The folding back of a wheelchair is locked on each side by a sprung vertical pin, 10 mm across, inside a round hinge body of 26 mm, and a carer must lift it 9 mm with a finger from behind. The pin has a 6.05 mm cross hole 11 mm above the hinge's joint; behind it the body has a slot 6.6 mm wide, which leads out between two cheeks 10.6 mm apart. Their back edges slope: they reach about 19 mm back from the pin's axis at the height of the cross hole, and about 34 mm at 20 mm below the joint. Above the body, from 30 mm over the joint, stands a 22 mm tube. Design the piece that the finger pulls, for up to 50 N; 600 a year.

One straight rod can be both the link to the pin and the handle. I use 6 mm steel rod, which fits the cross hole and runs freely in the slot, with 2.3 mm to spare beside each cheek.

The rod starts 3 mm beyond the pin's axis, so it fills 8 of the hole's 10 mm without coming out in front, where it would rub in the bore. It is held there with retaining compound. It is 53 mm long and runs straight back to end 50 mm behind the axis, so that a finger lifts it from below, behind the cheeks. A finger's thickness of 16 mm below the rod, the cheeks reach about 29 mm back, which leaves the finger about 21 mm of rod.

At worst, 50 N lifts the very end, 50 mm behind the pin's axis. That is 2.5 N m on 21.2 mm³, or about 118 MPa, which S355 takes easily. The rod is only sawn to length and deburred.

A lift so far behind the axis also tips the pin in its bore, which guides it over about 26 mm. With oil, at a friction of 0.15, that costs 2 × 0.15 × 50 / 26, or 58% of the pull, and leaves 21 of the 50 N to raise the pin against its spring. So the pin gets a drop of oil through the slot once the compound has set.

A rod bent up behind the body would give a finger nothing to lift by. Turned up by 75 degrees, its upright would stand only 15 degrees off the way that the pin must move, so a finger in front of it would slide up the rod, and a pull straight back would only press the pin against its bore.

The part in CadQuery (millimetres):

```python
"""Lock lever."""

import cadquery as cq

LEVER_D = 6
LEVER_Z = 11

# straight, so that a finger can lift it from below
result = cq.Workplane("YZ", origin=(3, 0, LEVER_Z)).circle(LEVER_D / 2).extrude(-53)
```
